- Closes the top of a robot arm's hollow link, so that belt dust stays in and is drawn off below.
- It lies on the link's ledge, from which heights count. x runs from the shoulder's axis to the elbow's, 146 mm away.
- The link's rim has a radius of 41 mm at the shoulder and 27.75 at the elbow, joined by tangents. The ledge ends in a wall at x = 146.
- M2.5 threads beneath: (30, ±34), (118, ±26.6), (-22, 0).
- At the elbow turns a hub 44 mm across. From 2.5 mm up, its brim is 50 across.
- The next link sweeps over the shoulder 3 mm above the ledge.
- Once a year the lid comes off with the hub in place.
- Wiped with alcohol; no load but handling. 15 to 35 °C, 300 a year.

A lid with a round hole for the hub would be trapped under its brim. I cut this one off at the elbow's axis, so it ends in two horns beside the hub. Slid towards the shoulder, it comes out from under the brim and lifts off.

The cut-out's radius is 22.5 mm, 0.5 more than the hub's. The brim covers the lid by 2.5 mm with 0.5 of height between them. Dust would have to go round this corner against the incoming air.

Sheet of 2 mm stays 1 mm below the passing link. It also takes the screws: a countersunk M2.5 head is 1.55 deep, so all five lie flush and leave 0.45 mm under them.

The outline stays 0.5 mm inside the link's rim, and the horns end 0.2 short of the wall. It is a flat part, so I laser it from 5052 sheet, countersink it and anodise it black.

CAD program (CadQuery, mm):

```python
"""Inner lid."""

import math
import cadquery as cq


def polar(r, angle):
    return r * math.cos(math.radians(angle)), r * math.sin(math.radians(angle))


UNC4 = 2.845
CLEAR = {2: 2.4, 2.5: 2.9, UNC4: 3.2, 3: 3.4, 4: 4.5, 5: 5.5, 6: 6.6}
FLAT_HEAD = 2.24  # head of an ISO 10642 screw, in thread diameters
LINK_L = 146
SHOULDER_D, ELBOW_D, LINK_EDGE = 82, 55.5, 0.5
INNER_LID_T = 2
ELBOW_ROOM_D = 45
INNER_LID_SCREWS = [(x, s * y) for x, y in ((30, 34), (118, 26.6)) for s in (-1, 1)]
SHOULDER_LID_SCREW = [(-22, 0)]
HUB_FLANGE_D = ELBOW_ROOM_D - 1

# The sides are tangent to the rounds of the shoulder and the elbow
shoulder_r = SHOULDER_D / 2 - LINK_EDGE
elbow_r = ELBOW_D / 2 - LINK_EDGE
normal = math.degrees(math.acos((shoulder_r - elbow_r) / LINK_L))
end_x = LINK_L - 0.2
end_y = (shoulder_r - end_x * math.cos(math.radians(normal))) / math.sin(math.radians(normal))

hub_room = (
    cq.Workplane("XY")
    .center(LINK_L, 0)
    .circle(HUB_FLANGE_D / 2 + 0.5)
    .extrude(INNER_LID_T)
)

lid = (
    cq.Workplane("XY")
    .moveTo(end_x, -end_y)
    .lineTo(end_x, end_y)
    .lineTo(*polar(shoulder_r, normal))
    .threePointArc((-shoulder_r, 0), polar(shoulder_r, -normal))
    .close()
    .extrude(INNER_LID_T)
    .cut(hub_room)
)

# For an ISO 10642 head, flush.
lid = (
    lid.faces(">Z")
    .workplane(origin=(0, 0, INNER_LID_T))
    .pushPoints(INNER_LID_SCREWS + SHOULDER_LID_SCREW)
    .cskHole(CLEAR[2.5], FLAT_HEAD * 2.5, 90)
)

result = lid
```
